630 A has to pass from the moving stem of a vacuum interrupter into a flexible foil link, without a sliding contact and through 10,000 strokes of 11 mm. The copper stem is 16 mm across with a flat on top, 7 mm from its axis, and stands 26 mm out of a fixed stay when the contacts are closed; wear of the contacts can draw it in by another 3 mm. The link is 40 mm wide and 6 mm thick and meets this part on a horizontal face 32 mm below the stem's axis, with two 9 mm holes 20 mm apart, 10 mm from the stem's end; a rail lies 45 mm above the axis, the surroundings are dry SF6, and the switch needs three, so 3,000 a year.

The joint must carry full current while it shakes with the stem, so it is a split block that grips the stem. It is sawn and milled from ETP copper and silvered, which keeps the contact faces from oxidising.

The block is 20 mm long. That leaves 6 mm to the stay: 3 mm for contact wear and 3 mm for variation in the bottle's length. The 2 mm slit is at the top, where the stem's flat makes no contact anyway. About 840 mm² of round surface remains, or 630 / 840 = 0.75 A/mm².

One M6 screw closes the slit. It lies 15 mm above the axis, which leaves 3.7 mm of copper between its hole and the bore, and its head is sunk 7 mm. The underside is 40 mm wide like the link and has two M8 threads 15 mm deep, whose holes end 3 mm below the bore.

CAD program (CadQuery, mm):

```python
"""Stem clamp. The stem's axis is z, y points up; z = 0 is the face towards the stay, and the stem ends at z = 20."""

import cadquery as cq

SIDES = (-1, 1)
COARSE = {3: 0.5, 4: 0.7, 5: 0.8, 6: 1, 8: 1.25, 10: 1.5, 12: 1.75, 14: 2}
STEM_D = 16
BLOCK_T, BLOCK_DROP, BLOCK_SCREW_Z, BLOCK_TAP = 20, 32, 15, 15
FOIL_W = 40
FOIL_HOLES = 10


def turned(*profile):
    """A round piece from its (radius, z) outline."""
    return cq.Workplane("XZ").polyline(profile).close().revolve(360, (0, 0, 0), (0, 1, 0))


def tapped(d, depth, pitch=None):
    """A blind thread, down from z = 0, with its core hole three pitches deeper."""
    pitch = pitch or COARSE[d]
    core, floor = (d - pitch) / 2, -depth - 3 * pitch
    return turned((0, 0), (d / 2, 0), (d / 2, -depth), (core, -depth), (core, floor), (0, floor - 0.6 * core))


top = BLOCK_SCREW_Z + 8
clamp = (
    cq.Workplane("XY")
    .box(FOIL_W, BLOCK_DROP + top, BLOCK_T, centered=(True, False, False))
    .translate((0, -BLOCK_DROP, 0))
    .edges("|Z")
    .fillet(3)
    .cut(cq.Workplane("XY").circle(STEM_D / 2).extrude(BLOCK_T))
    .cut(cq.Workplane("XY").box(2, top, BLOCK_T, centered=(True, False, False)))
)

screw = cq.Workplane("YZ", origin=(-FOIL_W / 2, BLOCK_SCREW_Z, BLOCK_T / 2))
clamp = (
    clamp.cut(screw.circle(5.5).extrude(7))
    .cut(screw.circle(3.3).extrude(FOIL_W / 2))
    .cut(screw.circle(3).extrude(FOIL_W))
)

thread = tapped(8, BLOCK_TAP).rotate((0, 0, 0), (1, 0, 0), 90)
for s in SIDES:
    clamp = clamp.cut(thread.translate((s * FOIL_HOLES, -BLOCK_DROP, BLOCK_T / 2)))

result = clamp
```
